- Covers a motor controller, its plugs and leads on the boom of an unmanned aircraft, under a lift rotor.
- Datum: the motor's upright axis where it crosses the boom's axis. "Out" is along the boom, toward the wing.
- Boom: 28 mm across.
- Motor: a fixed base 60 mm across. Above it a bell 80 mm across spins, with its lower edge 32 mm up.
- Controller: 28 × 56 × 12 mm, centred 89 mm out, top face 30 mm up. M3 threads run through it on a 20 × 34 mm pattern; two on one diagonal are taken from below.
- Plugs reach from 47 to 131 mm out. Leads leave the boom at 145 mm.
- The controller's plate lies 16 to 18 mm up and ends in a 17.5 mm radius centred 146 mm out.
- Load: rotor wash of about 235 Pa, with rain.
- Must come off with the motor in place.
- 240 a year.

The hood has to pass under a spinning bell, clear the plugs and still come off. The shape is free-form and the load is under 2 N, so I sinter it from PA12 with a 1.2 mm wall; 240 a year don't need a mould.

In plan it is a teardrop, from a 30 mm radius at the motor to 19 mm at the tip, which leaves 0.3 mm round the plate's end. Its back is 31 mm up under the bell, 1 mm clear, then rises to 37 mm over the controller and falls again toward the wing. The lower edge is 16 mm up, 2 mm above the boom.

The motor end is open and cut to a 60.6 mm circle round the base. The hood therefore slides 17 mm toward the wing, out from under the bell, and lifts off.

Two M3 screws use the free diagonal of the controller's threads. Each passes a solid post with 2 mm of nylon under its sunk head.

The part in CadQuery (millimetres):

```python
"""Controller hood. Covers controller, plugs and leads. It is screwed to the controller, and slides out from under the bell toward the wing."""

import math
import cadquery as cq

SIDES = (1, -1)  # right, left
SEAT_D = 60
MOUNT_TOP = 22
HOOD_TIP_Y, HOOD_TIP_R, HOOD_R, HOOD_FROM, HOOD_WALL = 146, 19, 12, 14, 1.2  # the round end's centre and radius, the shoulder's radius, the open end
HOOD_BACK = ((-40, 31), (46, 31), (62, 37), (185, 33))  # (y, z) corners of its back, which starts under the motor's bell
HOOD_BLEND, HOOD_GAP = 35, 0.3
CARRIER_T = 2
CARRIER_Z = 16
MOTOR_Z = MOUNT_TOP + CARRIER_T
LIFT_ESC, LIFT_ESC_Y, LIFT_ESC_SCREWS = (28, 56, 12), 89, (20, 34)  # a lift motor's controller


def teardrop(root, tip):
    """Two circles, under the motor and at the hood's tip, and their tangents."""
    lean = math.asin((root - tip) / HOOD_TIP_Y)
    (x0, y0), (x1, y1) = [(r * math.cos(lean), y + r * math.sin(lean)) for r, y in ((root, 0), (tip, HOOD_TIP_Y))]
    return (
        cq.Workplane("XY")
        .moveTo(x0, y0)
        .threePointArc((0, -root), (-x0, y0))
        .lineTo(-x1, y1)
        .threePointArc((0, HOOD_TIP_Y + tip), (x1, y1))
        .close()
    )


def hood_body(inset=0):
    back = [(y, z - inset) for y, z in HOOD_BACK]
    side = (
        cq.Workplane("YZ")
        .polyline([(back[0][0], 0), *back, (back[-1][0], 0)])
        .close()
        .extrude(SEAT_D, both=True)
    )
    for corner, sense in zip(back[1:3], SIDES):
        side = side.edges(cq.selectors.NearestToPointSelector((0, *corner))).fillet(HOOD_BLEND + sense * inset)
    return (
        teardrop(SEAT_D / 2 - inset, HOOD_TIP_R - inset)
        .extrude(SEAT_D)
        .intersect(side)
        .edges("not |X")
        .filter(lambda edge: edge.BoundingBox().zmin > MOTOR_Z)
        .fillet(HOOD_R - inset)
    )


ESC_TOP = CARRIER_Z + CARRIER_T + LIFT_ESC[2]
HOOD_SCREWS = [(i * LIFT_ESC_SCREWS[0] / 2, LIFT_ESC_Y - i * LIFT_ESC_SCREWS[1] / 2) for i in SIDES]  # two of the controller's four screws
HOOD_SEAT = ESC_TOP + 2


def screw_bores(diameter, start):
    return (
        cq.Workplane("XY", origin=(0, 0, start))
        .pushPoints(HOOD_SCREWS)
        .circle(diameter / 2)
        .extrude(SEAT_D - start)
    )


cavity = hood_body(HOOD_WALL).cut(screw_bores(9, ESC_TOP))
room = (
    cq.Workplane("XY")
    .box(2 * SEAT_D, HOOD_TIP_Y + SEAT_D - HOOD_FROM, SEAT_D - CARRIER_Z, centered=(True, False, False))
    .translate((0, HOOD_FROM, CARRIER_Z))
)
bell = cq.Workplane("XY").circle(SEAT_D / 2 + HOOD_GAP).extrude(SEAT_D)

result = (
    hood_body()
    .cut(cavity)
    .intersect(room)
    .cut(bell)
    .cut(screw_bores(3.4, ESC_TOP))
    .cut(screw_bores(6.4, HOOD_SEAT))
)
```
